This is the spinning carrier for three loose mower blades. Depths are measured downward from the hub's face.

- Hub: 52 mm across, with three M5 screws at radius 19.5 and a central recess 13 mm across, in which a screw head leaves 1.8 mm of depth free.
- Blade pivots: radius 93, 120° apart. Each blade hangs on an M4 shoulder screw from below, its cutting face at depth 14. Above it come 1 mm of shoulder and a 0.8 mm washer, 9 across.
- Each screw ends in a lock nut, 7 mm across flats and 5 high, which must stay in place when an owner changes blades.
- 2,900 rpm; each blade pulls outward with 22 N, and more for a moment when it hits a stone.
- A fixed cover lies 8 mm above the hub's face, and fixed guards stand at radius 132.
- Wet grass, 0 to 40 °C.
- One per mower, 10,000 a year.

The disc must stay flat and run true, and take knocks from stones. Glass-filled nylon does that at low weight, and a gate in the middle fills it evenly all round.

It is 204 mm across and 3 mm thick. The middle lies on the hub; from there it slopes down to a flat ring nearer the blades, which shortens the bosses they hang from. At the edge it turns down into a short rim, which stiffens it. A stub 12.9 mm across enters the hub's recess and centres it.

Each pivot boss ends at depth 12.2, where the washer sits. The nut is pressed from above into a hexagonal pocket 7.04 mm across, so it can't turn. M4 nuts measure anything from 6.78 to 7.00 mm across flats; in a plain pocket 6.94 mm across, the smallest would have 0.16 mm of play and could fall out when the blade screw is undone. So the pocket clears the largest nut, and each of its flats has an upright crush rib 0.5 mm wide and 0.2 mm high; that leaves 6.64 mm between ribs, which grips the smallest nut too. Under it are 4.5 mm of plastic, which the screw clamps. On the underside a hoop surrounds each boss, two stays run from it to the rim, and pairs of short ribs stand outside the hub screws. At 31 m/s the rim's own stress is only about 1.3 MPa.

The model, in CadQuery:

```python
"""Disc. z points up along its axis, and the hub's face lies at z = 59, so a depth in the brief is 59 - z."""

import math
import cadquery as cq

disc_r, disc_top, disc_wall = 102, 59, 3
hub_bolt_r = 19.5
blade_pivot_r = 93
blade_seat_z = 46.8
blade_nut, blade_nut_z = (7, 3.2, 1.8), 51.3  # lock nut M4: flats, hexagon, collar; the floor of its pocket
nut_pocket, crush_rib = 7.04, (0.5, 0.2)  # across flats, clear of the largest nut; width and height of the ribs that grip the smallest


def pin(x, y, z0, z1, d, draft=0.6):
    """A round boss or core pin, d across at z0, tapering toward z1."""
    length = abs(z1 - z0)
    cone = cq.Solid.makeCone(
        d / 2, d / 2 - length * math.tan(math.radians(draft)), length,
        cq.Vector(x, y, z0), cq.Vector(0, 0, math.copysign(1, z1 - z0)),
    )
    return cq.Workplane(obj=cone)


def polar(radius, angle, x=0.0, y=0.0):
    return x + radius * math.cos(math.radians(angle)), y + radius * math.sin(math.radians(angle))


def rib(a, b, z0, z1, thick=2.2, draft=0.7):
    """A straight rib from a to b, standing on z0."""
    dx, dy = b[0] - a[0], b[1] - a[1]
    base = cq.Plane(
        origin=((a[0] + b[0]) / 2, (a[1] + b[1]) / 2, z0),
        xDir=(dx, dy, 0),
        normal=(0, 0, math.copysign(1, z1 - z0)),
    )
    return cq.Workplane(base).rect(math.hypot(dx, dy), thick).extrude(abs(z1 - z0), taper=draft)


def blade_pivots():
    return [polar(blade_pivot_r, 60 + 120 * k) for k in range(3)]


def hub_bolts():
    return [polar(hub_bolt_r, 120 * k) for k in range(3)]


def nut_pockets():
    """The lock nuts of the blade screws are pressed into these from above."""
    depth, draft = disc_top - blade_nut_z, 0.5
    mouth = nut_pocket + 2 * depth * math.tan(math.radians(draft))  # across flats at the top
    return [
        cq.Workplane(cq.Plane(origin=(x, y, disc_top), xDir=(1, 0, 0), normal=(0, 0, -1)))
        .polygon(6, 2 * mouth / math.sqrt(3))
        .extrude(depth, taper=draft)
        for x, y in blade_pivots()
    ]


def crush_ribs():
    """An upright rib on each flat of the nut pockets, as high as the nut's hexagon."""
    (wide, high), flat = crush_rib, nut_pocket / 2
    return [
        rib(polar(flat - high, 30 + 60 * k, x, y), polar(flat + 1, 30 + 60 * k, x, y),
            blade_nut_z - 0.2, blade_nut_z + blade_nut[1], wide, 0.5)
        for x, y in blade_pivots() for k in range(6)
    ]


top, under, low = disc_top, disc_top - disc_wall, blade_seat_z + 3.5
disc = (
    cq.Workplane("XZ")
    .polyline([
        (0, under + 1), (4, under + 1), (4.3, under), (30.5, under), (30.7, under - 3), (32.5, under - 3),
        (32.7, under), (60, low), (disc_r - 2.4, low), (disc_r - 2.2, blade_seat_z + 1),
        (disc_r - 0.2, blade_seat_z + 1), (disc_r, low + disc_wall), (60.5, low + disc_wall), (33, top),
        (6.45, top), (6.4, top + 1), (0, top + 1),
    ])
    .close()
    .revolve(360, (0, 0, 0), (0, 1, 0))
)

within_rim = cq.Workplane("XY", origin=(0, 0, 40)).circle(disc_r - 1).extrude(20)
for k, (x, y) in enumerate(blade_pivots()):
    disc = disc.union(pin(x, y, low + 1, blade_seat_z, 11, 2)).union(pin(x, y, low + 1, low + 6, 13, 2))
    hoop = pin(x, y, low + 1, blade_seat_z + 1, 33, 2).cut(pin(x, y, blade_seat_z, low + 2, 29.2, 2))
    disc = disc.union(hoop.intersect(within_rim))
    for side in (1, -1):
        stay = rib(polar(80, 60 + 120 * k + side * 6), polar(disc_r - 1.5, 60 + 120 * k + side * 19),
                   low + 1, blade_seat_z + 1.2, 1.8, 2)
        hub_rib = rib(polar(26, 120 * k + side * 14), polar(40, 120 * k + side * 14), under + 1, under - 2.4, 1.6, 2)
        disc = disc.union(stay).union(hub_rib)

for pocket in nut_pockets():
    disc = disc.cut(pocket)
for upright in crush_ribs():
    disc = disc.union(upright)

blade_holes = (
    cq.Workplane("XY", origin=(0, 0, blade_seat_z))
    .pushPoints(blade_pivots())
    .circle(4.2 / 2)
    .extrude(blade_nut_z - blade_seat_z)
)
bolt_holes = (
    cq.Workplane("XY", origin=(0, 0, under - 1))
    .pushPoints(hub_bolts())
    .circle(5.4 / 2)
    .extrude(top + 1 - (under - 1))
)
disc = disc.cut(blade_holes).cut(bolt_holes)

result = disc
```
